A toy robot's right thigh is a hollow shell in two halves, and this is the half toward the body. The thigh swings 12 deg each way about the hip. The datum is the hip's axis at the seam plane; depth is toward the body. 200,000 a year.

- Hip hub: 6.8 mm round with two flats 5.4 mm apart, ending at depth 2.4. It turns with the thigh and has a screw hole in its end.
- The pelvis lies at depth 9 and ends 14 mm below the hip.
- A fixed 3 mm steel shaft enters 11 mm ahead of the hip. It must end the swing at 12 deg each way, under 0.53 N m.
- A fixed motor plug, 3 mm high and 4.4 mm wide, enters 8.3 mm below the hip.
- Knee, 53 mm below: a 7 mm boss on the shin. A 2 mm pin, 11 mm ahead of it, swings past.
- The plug's two 0.8 mm wires run down inside and leave for the shin at the seam, through the rim under the knee.
- A link 4.6 mm wide at its end hangs inside on the shaft.
- The outer half has screw holes at 18.4 ahead, 30.4 below, and at 1.5 behind, 25 below.

The fixed shaft already passes through this wall, so it can be the stop as well. It runs in a curved slot of 11 mm radius, 3.6 mm wide, whose ends come up against it at 12 deg. The force is 0.53 N m / 11 mm = 48 N. The ends are flat and the shaft is round, so they meet on a narrow strip of the 1.6 mm wall. ABS yields at about 40 MPa, so the strip grows to 48 N / (40 MPa x 1.6 mm) = 0.75 mm wide. The shaft then beds in by 0.05 mm, or 0.25 deg of swing, and the stop holds. A second curved slot lets the plug stand still while the thigh swings, and a third clears the knee's pin.

Round the hip the face is set back to a depth of 8.6 mm, 0.4 mm clear of the pelvis. Lower down the thigh fills out to 16 mm.

A keyed socket takes the hub's flats, and a 2.6 mm hole lets a screw draw the thigh onto it. Two ribs keep the link's eye in line with the shaft as the leg is pushed on. The knee's bore is 7.2 mm, a close running fit. Spigots and pilots take the outer half's screws. Every opening faces along the mould's pull, so it needs no slide.

The part in build123d (millimetres):

```python
"""Right thigh inner."""

import math
from functools import cache, partial
from build123d import *

WALL = 1.6
DRAFT, PIN_DRAFT = 1.5, 0.7
SEAM = 0.1  # each half stands this far off the middle of its seam
PLAY = 0.3  # on the diameter of a moulded journal
CLOSE = 0.15
LEAD_IN = 0.4
LIP_H, LIP_PLAY = 0.8, 0.1  # the stepped lip of a seam, which parts the wall in two
PILOT_D, CLEAR_D, HEAD_BORE = 1.8, 2.6, 4.8
POST_D, SEAT_D, PILOT_L = 4.6, 7, 8
SPIGOT_L, SEAT_FLOOR = 1, 2
THIGH_L = 53
LINK_Y = -11  # the parallel link lies ahead of hip and knee
SHAFT_D = 3
HIP_SWING = 12


def tan(degrees):
    return math.tan(math.radians(degrees))


def oblong(x0, x1, y0, y1, r=0):
    return [(x0, y0, r), (x1, y0, r), (x1, y1, r), (x0, y1, r)]


def rim(points, radii):
    """A closed wire through the points, each corner rounded."""
    ends = []
    for i, (p, r) in enumerate(zip(points, radii)):
        a, b = points[i - 1] - p, points[(i + 1) % len(points)] - p
        if not r:
            ends.append((p, None, p))
            continue
        half = math.radians(a.get_angle(b)) / 2
        room = [v.length * (0.48 if radii[j % len(points)] else 0.95) for v, j in ((a, i - 1), (b, i + 1))]
        run = min(r / math.tan(half), *room)
        bulge = run * math.tan(half) * (1 / math.sin(half) - 1)
        a, b = a.normalized(), b.normalized()
        ends.append((p + a * run, p + (a + b).normalized() * bulge, p + b * run))
    edges = []
    for i, (start, middle, end) in enumerate(ends):
        if middle is not None:
            edges.append(Edge.make_three_point_arc(start, middle, end))
        edges.append(Edge.make_line(end, ends[(i + 1) % len(ends)][0]))
    return Wire(edges)


def level(outline, z, inset=0.0, run=0.0, slope=0.0, tilt=(0, 0), foot=0.0):
    """The outline at height z, drawn in by inset, by each side's share of run, and by the draft's slope above foot."""
    cs = [(*c, *(0, 1)[len(c) - 2:]) for c in outline]
    hand = math.copysign(1, sum(a[0] * b[1] - b[0] * a[1] for a, b in zip(cs, cs[1:] + cs[:1])))
    sides = []
    for a, b in zip(cs, cs[1:] + cs[:1]):
        length = math.dist(a[:2], b[:2])
        nx, ny, depth = hand * (a[1] - b[1]) / length, hand * (b[0] - a[0]) / length, inset + a[3] * run + slope * (z - foot)
        sides.append((nx - slope * tilt[0], ny - slope * tilt[1], nx * a[0] + ny * a[1] + depth, depth))
    points, radii = [], []
    for c, (a, b, e, d0), (p, q, f, d1) in zip(cs, sides[-1:] + sides, sides):
        det = a * q - b * p
        x, y = (e * q - b * f) / det, (a * f - e * p) / det
        points.append(Vector(x, y, z + tilt[0] * x + tilt[1] * y))
        radii.append(c[2] and max(c[2] - math.copysign(1, det * hand) * min(d0, d1), 0.4))
    return rim(points, radii)


def pad(outline, top, edge=None, wall=0.0, full=0, base=SEAM, draft=DRAFT, tilt=(0, 0)):
    """The outline raised from base to top with draft. edge (rise, run) bevels the top edge, or rounds it if full is 2 (an ellipse) or more.
    With a wall, it is the room inside, open at the base. tilt slopes the top."""
    at = dict(inset=wall, slope=tan(draft), foot=base)
    wires, top = [level(outline, base - (wall > 0), **at)], top - wall
    if not edge:
        return Solid.make_loft(wires + [level(outline, top, tilt=tilt, **at)], ruled=True)
    rise, run = (max(e - wall * (1 if full else 0.6), 0.3) for e in edge)
    if not full:
        return Solid.make_loft(wires + [level(outline, top - rise, tilt=tilt, **at), level(outline, top, run=run, tilt=tilt, **at)], ruled=True)
    arc = []
    for k in range(7):
        c, s = math.cos(k * math.pi / 12.6), math.sin(k * math.pi / 12.6)
        size = (c ** full + s ** full) ** (-1 / full)
        arc.append(level(outline, top - rise * (1 - (s * size if k < 6 else 1)), run=run * (1 - c * size), tilt=tilt, **at))
    faces = [*Solid.make_loft(wires + arc[:1], ruled=True).faces()[:-2], *Solid.make_loft(arc).faces()[:-2], Face(wires[0]), Face(arc[-1])]
    return Solid(Shell(faces))


def prism(outline, z0, z1, draft=0.0, inset=0.0):
    """The outline, true at z0, run up or down to z1; with draft it narrows on the way."""
    if not draft:
        return Solid.extrude(Face(level(outline, z0, inset)), (0, 0, z1 - z0))
    return Solid.make_loft([level(outline, z0, inset), level(outline, z1, inset + tan(draft) * abs(z1 - z0))], ruled=True)


def turned(profile, at=(0, 0), on=Plane.XY):
    """The profile (radius, height, corner radius) turned about the plane's normal through at."""
    face = Face(rim([Vector(c[0], 0, c[1]) for c in profile], [c[2] if len(c) > 2 else 0 for c in profile]))
    return Solid.revolve(face, 360, Axis.Z).moved(on.location * Pos(*at) * Rot(0, 0, 37))


def peg(d, z0, z1, at=(0, 0), draft=PIN_DRAFT, bore=0.0, on=Plane.XY):
    """A round peg, d across at z0 and narrower by its draft at z1; a tube if it has a bore, which leans the other way."""
    lean = tan(draft) * abs(z1 - z0)
    return turned([(bore / 2, z0), (d / 2, z0), (d / 2 - lean, z1), (bore and bore / 2 + lean, z1)], at, on)


def slot(radius, width, start, end, z0, z1, centre=(0, 0)):
    """A curved slot from z0 to z1, whose square ends stand at the two angles."""
    section = Face(rim([Vector(radius + way * width / 2, 0, z) for way, z in ((-1, z0), (1, z0), (1, z1), (-1, z1))], [0] * 4))
    body = Solid.revolve(section, end - start, Axis.Z)
    return body.fillet(0.5, body.edges().filter_by(Axis.Z)).moved(Pos(*centre) * Rot(0, 0, start))


def post(at, z=-2.0, d=POST_D):
    """A post that stands in a shell's room, from z up to the wall."""
    return peg(d, z, 40, at, -PIN_DRAFT)


def seat(at, z=-2.0):
    return post(at, z, SEAT_D)


def rib(x0, x1, y0, y1, z=-2.0):
    return prism(oblong(x0, x1, y0, y1), z, 40, -PIN_DRAFT)


def spigot(at, reach=SPIGOT_L):
    """The end of a post, which locates in the seat of the other half."""
    r = POST_D / 2 - 0.05
    return turned([(0, 0.6), (r, 0.6), (r - tan(PIN_DRAFT) * (reach + 0.3), 0.3 - reach), (r - 0.35, -reach), (0, -reach)], at)


def pilot(at, z=-SPIGOT_L, depth=PILOT_L, way=1):
    r = PILOT_D / 2
    return turned([(0, z - way), (r + 0.25, z - way), (r + 0.25, z), (r + 0.03, z + way * 0.4), (r + 0.03 - tan(PIN_DRAFT) * depth, z + way * depth), (0, z + way * depth)], at)


def seat_bore(at, reach=SPIGOT_L):
    """Recess for the spigot, clearance hole and the well for the screw's head."""
    floor, r = reach + SEAT_FLOOR, POST_D / 2 + 0.05
    return turned([(0, -3), (r + tan(PIN_DRAFT) * (reach + 3), -3), (r, reach), (CLEAR_D / 2, reach), (CLEAR_D / 2, floor), (HEAD_BORE / 2, floor), (HEAD_BORE / 2 + 0.5, 45), (0, 45)], at)


def bore(d, mouth, end, at=(0, 0), lead=LEAD_IN):
    """A plain hole for a steel pin or shaft, with a lead-in at its mouth."""
    way, r = math.copysign(1, end - mouth), d / 2
    return turned([(0, mouth - way * 0.1), (r + lead + 0.1, mouth - way * 0.1), (r, mouth + way * lead), (r, end), (0, end)], at)


def seam_band(skin, outer, inner, z0, z1):
    """What lies between two depths under a shell's outline at the seam, from z0 to z1. skin gives the shell's body for a wall."""
    sheet = Face(level(oblong(-100, 100, -100, 300), 0.3))
    outside, inside = (skin(wall).intersect(sheet).faces().sort_by(SortBy.AREA)[-1].outer_wire() for wall in (outer, inner))
    return Solid.extrude(Face(outside, [inside]), (0, 0, z1 - z0)).moved(Pos(0, 0, z0 - 0.3))


def lip(skin, within=None, wall=WALL):
    """The inner half of a rim, which stands past the seam and locates the other shell."""
    band = seam_band(skin, (wall + LIP_PLAY) / 2, wall - 0.03, -LIP_H, 0.3)
    return band & prism(within, -5, 5) if within else band


def rebate(skin, within=None, wall=WALL):
    """The step in the other shell's rim that takes the lip."""
    band = seam_band(skin, (wall - LIP_PLAY) / 2, wall + 0.2, -0.5, LIP_H + 0.15)
    return band & prism(within, -5, 5, inset=-PLAY) if within else band


KNUCKLE_W = 8.6
KNUCKLE_R = 13.5
KNUCKLE_FRONT = 15.5
THIGH = ((-23.5, -48.5, 1, 0.8), (-12.5, -47.5, 2, 0.4), (-5, -42.5, 4, 0.4), (12.8, -42.5, 1), (12.8, 12.5, 12), (-13, 12.5, 10), (-30, -38.5, 1.5))
THIGH_OUT, THIGH_TAPER, THIGH_IN = 9.3, -0.135, 16
KNUCKLE = ((-KNUCKLE_FRONT, -THIGH_L - 6, KNUCKLE_R), (-7, -THIGH_L - KNUCKLE_R, KNUCKLE_R), (3.5, -THIGH_L - KNUCKLE_R, 9), (10.6, -THIGH_L - 5.5, 9), (10.6, -30), (-KNUCKLE_FRONT, -30))
PELVIS_CLEAR_R = 19.3
THIGH_SCREWS = ((-18.4, -30.4), (1.5, -25))
PANEL_PEG = (-6.5, -18)
HUB_D, HUB_FLATS, HUB_END = 7, 5.4, 2.4  # the hip hub ends this far from the thigh's seam
WIRE_R = 8.3  # the motor's plug lies this far under the hip's axis
LINK_END_W = 4.6
LINK_GUIDE_Y = -9
LINK_GUIDE_T = 1.2


@cache
def thigh_skin(side, wall=0.0):
    if side == "outer":
        body = pad(THIGH, THIGH_OUT, (3, 3), wall, tilt=(0, THIGH_TAPER), draft=3)
    else:
        body = pad(THIGH, THIGH_IN, (3, 3), wall, draft=3).cut(peg(2 * (PELVIS_CLEAR_R + wall), KNUCKLE_W - wall, 20, draft=-10))
    return body.fuse(pad(KNUCKLE, KNUCKLE_W - 0.01, (0.5, 0.5), wall, draft=1))


def knee_wire_way(grow=0.0):
    return prism(oblong(-2, 6, -THIGH_L - 16, -THIGH_L - 8), -2, 1.6 + grow, 2, -grow)


def keyed(d, flats, z0, z1, draft=PIN_DRAFT):
    """A round end with two flats, d across at z0."""
    over, half = math.copysign(0.5, z1 - z0), flats / 2 + 0.5 * tan(draft)
    return peg(d, z0, z1, draft=draft) & prism(oblong(-d, d, -half, half), z0 - over, z1 + over, draft)


@cache
def thigh_helper(side):
    knee, half_pin = (0, -THIGH_L), math.degrees(math.asin(SHAFT_D / 2 / -LINK_Y))
    guides = [rib(LINK_Y + way * (LINK_END_W / 2 + 0.4), LINK_Y + way * (LINK_END_W / 2 + 0.4 + LINK_GUIDE_T), LINK_GUIDE_Y - 1.5, LINK_GUIDE_Y + 1.5) for way in (1, -1)]
    inside = [seat(p) for p in THIGH_SCREWS] if side == "outer" else [*(post(p) for p in THIGH_SCREWS), post((0, 0), d=HUB_D + 2.6), *guides]
    with BuildPart() as shell:
        add(thigh_skin(side))
        add(thigh_skin(side, WALL).cut(*inside), mode=Mode.SUBTRACT)
        if side == "outer":
            add(rebate(partial(thigh_skin, side)), mode=Mode.SUBTRACT)
            add([*(seat_bore(p) for p in THIGH_SCREWS), peg(SEAT_D + 0.4, 5, 15, draft=0), peg(3 + PLAY, 9, 16, PANEL_PEG, 0)], mode=Mode.SUBTRACT)
        else:
            add([lip(partial(thigh_skin, side)), *(spigot(p) for p in THIGH_SCREWS)])
            add([*(pilot(p) for p in THIGH_SCREWS), peg(CLEAR_D, -1, 4, draft=0), keyed(HUB_D - 0.1, HUB_FLATS + 0.1, KNUCKLE_W + 0.6, HUB_END),
                 slot(-LINK_Y, SHAFT_D + 0.6, 180 - HIP_SWING - half_pin, 180 + HIP_SWING + half_pin, 5, 10),  # its ends stop the stride
                 slot(WIRE_R, 4.4, 237, 303, 5, 10)], mode=Mode.SUBTRACT)  # passes the motor's plug
            add(keyed(HUB_D + 1.1, HUB_FLATS + 1.3, KNUCKLE_W + 0.2, KNUCKLE_W - 0.7, 45), mode=Mode.SUBTRACT)
        add([bore(SEAT_D + CLOSE + 0.05, KNUCKLE_W, 5, knee, 0.3), knee_wire_way(), slot(-LINK_Y, 2.6, 160, 200, 5, 10, knee)], mode=Mode.SUBTRACT)
    return shell.part


result = thigh_helper('inner')
```
